We need 1,500 rotors a year for a compact turbomolecular pump, each spinning at 60,000 rpm, clockwise seen from the inlet, in vacuum at up to 80 °C, to take in 200 L/s of nitrogen through a 98 mm inlet and deliver it at 4 mbar. The rotor stands on a 20 mm shaft collar, the datum for heights, with a 16.065 mm shaft for 40 mm above it; 34 mm magnet rings lie at 51 to 63 mm, a 40.06 mm retaining ring at 63 to 69.7 mm, and a fixed 27.4 mm magnet carrier reaches down the middle to 43.4 mm. Split stator discs slide in from the sides, with undersides at -6, 1, 8, 15 and 22 mm (76 mm bore, 2.05 mm high) and at 30 and 40 mm (56 mm bore, 3.72 mm high), inside a 111.2 mm wall; below, between -52 and -11.5 mm, stand two grooved drag stators, one of 88.9 mm bore and one of 84.5 mm outside diameter, which ends lower, at -15.5 mm. Inside them the motor's 54 mm housing rises to -18 mm and its 42 mm winding to -13 mm.

Blades must move at a good part of nitrogen's own 470 m/s. Tips at 110 mm reach π x 0.110 x 1,000 = 346 m/s. The top row has 12 open blades at 35°, 13 mm high, for speed. Rows of 28, 32 and five times 40 below it build compression.

At 4 mbar blades no longer pump, so a smooth drum, 88 mm outside and 85 mm inside, runs between the drag stators. Its hoop stress is 2,810 x 272² = 208 MPa. 6061 yields near 275 MPa, too little at the balancing holes; 7075-T6 yields near 480. The drum grows 0.13 mm a side at speed, within its 0.45 mm outer gap.

The piece is turned, then milled on five axes. The top blades taper from 2.4 to 1.5 mm, measured round the circle, to lighten the load on their roots. Waists of 74 and 54 mm clear the stator bores by 1 mm. Two rings of eight M3 holes take balancing screws. Shaft, magnets and retaining ring are shrunk in.

The part in CadQuery (millimetres):

```python
"""Rotor, inlet end up. z = 0 lies 15 mm below the shaft collar's face, the datum for heights."""

from math import cos, radians, sin, tan
import cadquery as cq

BREAK = 0.3
LEAD_IN = 0.7
WIDE_SHRINK = 0.1
DRILL_PAST = 2  # core hole beyond a blind thread
G18_D = 9.73
G18_CORE = 8.8
CORES = {3: 2.5, 4: 3.3, 5: 4.2, 6: 5, G18_D: G18_CORE, 12: 11}
ROTOR_H = 84.5
HUB_D = 50.5
TIP_D, UPPER_WAIST_D, LOWER_WAIST_D, BELL_D, BELL_TOP_D, BELL_H = 110, 54, 74, 60, 40, 15
ROOT_EDGE, TIP_EDGE, ROOT_R = 2.4, 1.4, 1.5  # the taper keeps the blade roots under 0.6 of yield
LOWER_STAGES, LOWER_FOOT, LOWER_PITCH = 5, 5, 7
ROWS = (  # foot, height, root diameter, blades, blade angle
    *[(LOWER_FOOT + k * LOWER_PITCH, 3, 82 if k else 89, 40, 22) for k in range(LOWER_STAGES)],
    (40, 4, 76, 32, 24), (50, 4, 66, 28, 24),  # denser toward the outlet
    (60, 13, 56, 12, 35))
ROTOR_BORE, WELL_D, WELL_FLOOR = 16, 30, 56
TRIM_PLANES, TRIM_HOLES, TRIM_DEPTH = ((LOWER_WAIST_D, 10), (UPPER_WAIST_D, 57)), 8, 5  # two rings of M3 holes for balancing screws
RETAINER_SEAT_D = 40
RETAINER_SPIGOT = 6.5
RETAINER_AIR = 0.2
RINGS = 3
RING_H = 4
OUTER_RING = (34, 28)
MAGNET_SEAT, MAGNET_MOUTH = ROTOR_H - RETAINER_SPIGOT - RINGS * RING_H, ROTOR_H - RETAINER_SPIGOT - RETAINER_AIR
MAGNET_SEAT_D = OUTER_RING[0] - WIDE_SHRINK  # SmCo grows with the hub: 0.03 of squeeze is left at 80 C and full speed
DRUM_D, DRUM_BORE, DRUM_L, DRUM_ROOT_BORE = 88, 85, 35, 80
WAISTS = (DRUM_D, *[LOWER_WAIST_D] * LOWER_STAGES, UPPER_WAIST_D, UPPER_WAIST_D, HUB_D)
ROTOR = (
    [(DRUM_D, -DRUM_L, BREAK),
     *[corner for (foot, height, *_), below, above in zip(ROWS, WAISTS, WAISTS[1:])
       for corner in ((below, foot), (TIP_D, foot), (TIP_D, foot + height), (above, foot + height))],
     (HUB_D, ROTOR_H, BREAK)],
    [(DRUM_BORE, -DRUM_L), (DRUM_BORE, 0), (DRUM_ROOT_BORE, ROWS[0][0]), (BELL_D, ROWS[0][0]), (BELL_TOP_D, BELL_H), (ROTOR_BORE, BELL_H, LEAD_IN),
     (ROTOR_BORE, WELL_FLOOR), (WELL_D, WELL_FLOOR), (WELL_D, MAGNET_SEAT), (MAGNET_SEAT_D, MAGNET_SEAT),
     (MAGNET_SEAT_D, MAGNET_MOUTH, BREAK), (RETAINER_SEAT_D, MAGNET_MOUTH), (RETAINER_SEAT_D, ROTOR_H, BREAK)])


def polar(radius, angle, z=0):
    return (radius * cos(radians(angle)), radius * sin(radians(angle)), z)


def side(angle, radius, z=0):
    """An upright plane on the rotor's side: its z points outward, its y up."""
    return cq.Plane(origin=polar(radius, angle, z), xDir=polar(1, angle + 90), normal=polar(1, angle))


TRIM_RINGS = [[side(360 / TRIM_HOLES * k, d / 2, z) for k in range(TRIM_HOLES)] for d, z in TRIM_PLANES]


def half_section(outside, inside):
    corners = outside + inside[::-1]
    points = []
    for k, (d, z, *size) in enumerate(corners):
        corner = cq.Vector(d / 2, z, 0)
        if size:  # a chamfered corner becomes two points
            for other_d, other_z, *_ in (corners[k - 1], corners[(k + 1) % len(corners)]):
                along = (cq.Vector(other_d / 2, other_z, 0) - corner).normalized()
                points.append(corner + along * size[0])
        else:
            points.append(corner)
    return cq.Workplane("XZ").polyline(points).close()


def tapped(plane, thread_d, depth):
    """A blind thread along the plane's -z, with its core hole."""
    return (
        cq.Workplane(plane)
        .circle(thread_d / 2).extrude(-depth)
        .moveTo(0, 0).circle(CORES[thread_d] / 2).extrude(-(depth + DRILL_PAST))
    )


def blade_gap(foot, height, root_d, blades, angle):
    """The room between two blades: a wedge with a flat floor, slanted at the blade angle."""
    half, lean = radians(180 / blades), height / tan(radians(angle))
    near, far = root_d / 2, TIP_D / 2 + 2
    near_w, far_w = (r * tan(half) - edge / 2 / cos(half) for r, edge in ((near, ROOT_EDGE), (far, TIP_EDGE)))
    corners = ((near, near_w), (near, -near_w), (far, -far_w), (far, far_w))
    wedge = cq.Wire.makePolygon([cq.Vector(x, y + lean / 2, foot) for x, y in corners], close=True)
    wedge = wedge.fillet2D(ROOT_R, cq.Workplane(obj=wedge).vertices("<X").vals())
    return cq.Solid.extrudeLinear(wedge, [], cq.Vector(0, -lean, height))


rotor = half_section(*ROTOR).revolve(360, (0, 0, 0), (0, 1, 0))
for row in ROWS:
    gap, blades = blade_gap(*row), row[3]
    rotor = rotor.cut(cq.Compound.makeCompound(
        [gap.moved(cq.Location(cq.Vector(0, 0, 0), cq.Vector(0, 0, 1), 360 / blades * k)) for k in range(blades)]))
for ring in TRIM_RINGS:
    for plane in ring:
        rotor = rotor.cut(tapped(plane, 3, TRIM_DEPTH))

result = rotor
```
